- Job: one of a pair of strips that protect a painted steel lid on a vehicle's deck. People put boxes and tools down there.
- The lid is flat, 782 mm long and 376 mm wide. Distances run from its rear edge.
- A finger pull, 70 mm across, sits on the middle line 42 mm from that edge. Hands must reach it freely.
- The vehicle drives under carts, and only 30 mm is free above the lid.
- The strip must stay in place when a box is dragged over it, and a worn one must be replaceable without work on the lid.
- Indoors, dry, with some oil-free dust.
- Needed: 600 a year.

A box that reaches across the lid needs only two narrow lines of support to stay off the paint. Tools and small boxes need more. Two strips 60 mm wide, with their middles 130 mm either side of the lid's middle line, would leave 200 mm of paint bare between them, and anything narrower could land on it. So I make the strip 180 mm wide and put its middle 94 mm from the lid's middle line; that leaves only 8 mm bare between the two and 4 mm along each side.

Tools can land on the lid's rear end as well, and a plain strip that stops 10 mm short of the finger pull would leave 87 mm bare there. So the strip is 774 mm long and ends 4 mm from the lid's rear and front edges. Its inner rear corner is cut out, 41 mm wide and 83 mm long, which keeps it 10 mm clear of the finger pull and makes the pair a left and a right strip, 300 of each a year. That leaves a patch 90 mm wide and 87 mm long without rubber. The pull fills about half of it; on the rest a tool can still touch the paint.

EPDM rubber grips the box and takes knocks that would chip paint. At 1.5 mm thick it uses little of the 30 mm under a cart, and its edge is too low to catch a dragged box easily.

It is cut from self-adhesive sheet. That needs no holes in the lid, and a worn strip is peeled off and replaced. The outline is a rectangle but for the corner cut out, which is under 3% of it, so strips can be cut side by side with hardly any waste.

The part in CadQuery (millimetres):

```python
"""Left rear strip; the right one is its mirror image. x points to the vehicle's nose and y to its left, and the lid's rear edge lies at x = -1005; y = 0 is the strip's own middle, z = 0 the lid's top face."""

import cadquery as cq

STRIP_W = 180
STRIP_T = 1.5
REAR_STRIP = (-1001, -227)
PULL_CORNER = (83, 41)  # along and across: cut out of the inner rear corner, 10 clear of the finger pull

strip = (
    cq.Workplane("XY")
    .moveTo(REAR_STRIP[0] + PULL_CORNER[0], -STRIP_W / 2)
    .lineTo(REAR_STRIP[1], -STRIP_W / 2)
    .lineTo(REAR_STRIP[1], STRIP_W / 2)
    .lineTo(REAR_STRIP[0], STRIP_W / 2)
    .lineTo(REAR_STRIP[0], -STRIP_W / 2 + PULL_CORNER[1])
    .lineTo(REAR_STRIP[0] + PULL_CORNER[0], -STRIP_W / 2 + PULL_CORNER[1])
    .close()
    .extrude(STRIP_T)
)

result = strip
```
